Above each journal on a balancing machine, an adjustable bar carries two small rollers that catch the shaft if it jumps.

- Heights are from the rotor's axis. The bar slides upright in an arch, in a groove 32.2 mm wide and 12.1 mm deep, from 106 to 142 mm.
- A clamp lever's 8 mm tip presses on the bar's right face at 124 mm and should also limit its travel.
- Two track rollers, 26 mm across on 10 mm studs, sit on the right, their middle 7 mm off the bar. They stand 0.5 mm clear of journals from 23 to 80 mm.
- Thinner journals, down to 12 mm, are held by a brass finger of 12 x 5 x 56 mm on the left. Its screw hole is 16 mm from one end, so it can be turned end for end.
- The journal lies on two 90 mm rollers, 92 mm between centres, which reach under the bar.
- Upward load 500 N; 240 needed yearly; dusty air.

The bar is milled from C45 flat, 32 x 12 mm where it slides, and widens to 52 mm at the foot for the rollers.

- **Rollers:** their holes are 34 mm apart, which lets their nuts seat fully beside the finger's pocket. The foot ends 9 mm below their axes, so the 13 mm roller radius reaches the shaft first.
- **Notch:** over a 23 mm journal a straight foot would end 9.3 mm above the rotor's axis and hit the shaft, whose radius is 11.5. A V-shaped notch, about 25 mm wide at its mouth, clears it.
- **Finger pocket:** 12.2 mm wide and 5 mm deep, open below. Its sides keep the finger from turning on its single M4 screw.
- **Clamp track:** 8.4 mm wide and 2 mm deep. Its ends stop the lever's tip after 74 mm of travel.
- **Strength:** 500 N acts 13 mm off the bar's middle, giving 6.5 N m. The flanks beside the pocket alone, 19.8 x 12 mm, carry that at 14 N/mm².

CAD program (CadQuery, mm):

```python
"""Hold-down bar. The notch in its foot clears thin journals.

Z runs up from the track rollers' axes, which lie 40 mm above the rotor's axis over a 60 mm journal; X = 0 is the bar's right face.
"""

import math
import cadquery as cq

BOTH = (-1, 1)
FOOT_H = 110
BED_H = 300
BED_TOP = FOOT_H + BED_H
AXIS_Z = 1008
BASE_H = 147
BASE_TOP = BED_TOP + BASE_H
POST_H = 454
POST_TOP = BASE_TOP + POST_H
JOURNAL_D = 60
FORK_PIN = 33
ARCH_Z = POST_TOP + FORK_PIN
ARCH_UNDER = 70
ARCH_TOP = 106
BAR_T, BAR_W, BAR_TOP, BAR_TRAVEL = 12, 32, 1224, (-30, 44)
BAR_GROOVE = 2
CAP_Z = ARCH_Z + (ARCH_UNDER + ARCH_TOP) / 2
KEEPER_D = 26
KEEPER_M = 10
KEEPER_Y, KEEPER_GAP, KEEPER_EYE = 17, 0.5, 9  # the pair closes on journals from 23
FINGER_W, FINGER_T, FINGER_ENDS, FINGER_Z = 12, 5, (-16, 40), 12  # turned end for end about its screw, it holds down thinner ones
KEEPER_Z = AXIS_Z + math.sqrt(((JOURNAL_D + KEEPER_D) / 2 + KEEPER_GAP) ** 2 - KEEPER_Y ** 2)


def mirrored(half):
    """A whole outline from its right half."""
    return [*half, *[(-p[0], *p[1:]) for p in reversed(half)]]


def finger_seat():
    """In the back of the bar, open at its foot"""
    bottom, top = -2 * KEEPER_EYE, FINGER_Z + FINGER_ENDS[1] + 5
    return (
        cq.Workplane("YZ")
        .workplane(offset=-BAR_T)
        .center(0, (bottom + top) / 2)
        .rect(FINGER_W + 0.2, top - bottom)
        .extrude(FINGER_T)
        .edges("|X")
        .fillet(4.5)
    )


foot, clamp = KEEPER_Y + KEEPER_EYE, CAP_Z - KEEPER_Z
# y, z and corner radius
flank = [(11, -KEEPER_EYE, 4), (foot, -KEEPER_EYE, 8), (foot, 12, 3), (BAR_W / 2, 20, 6), (BAR_W / 2, BAR_TOP - KEEPER_Z, 1)]
corners = [(0, -1, 6), *mirrored(flank)]

bar = cq.Workplane("YZ").polyline([p[:2] for p in corners]).close().extrude(-BAR_T)
for y, z, radius in corners:
    bar = bar.edges(cq.selectors.NearestToPointSelector((-BAR_T / 2, y, z))).fillet(radius)

bar = bar.pushPoints([(j * KEEPER_Y, 0) for j in BOTH]).circle(KEEPER_M / 2).cutBlind(-BAR_T)

# the lever's tip runs here and ends the travel
bar = (
    bar.pushPoints([(0, clamp - sum(BAR_TRAVEL) / 2)])
    .slot2D(BAR_TRAVEL[1] - BAR_TRAVEL[0] + 8.4, 8.4, 90)
    .cutBlind(-BAR_GROOVE)
)

bar = bar.cut(finger_seat())
bar = bar.pushPoints([(0, FINGER_Z)]).circle(4 / 2).cutBlind(-BAR_T)

result = bar
```
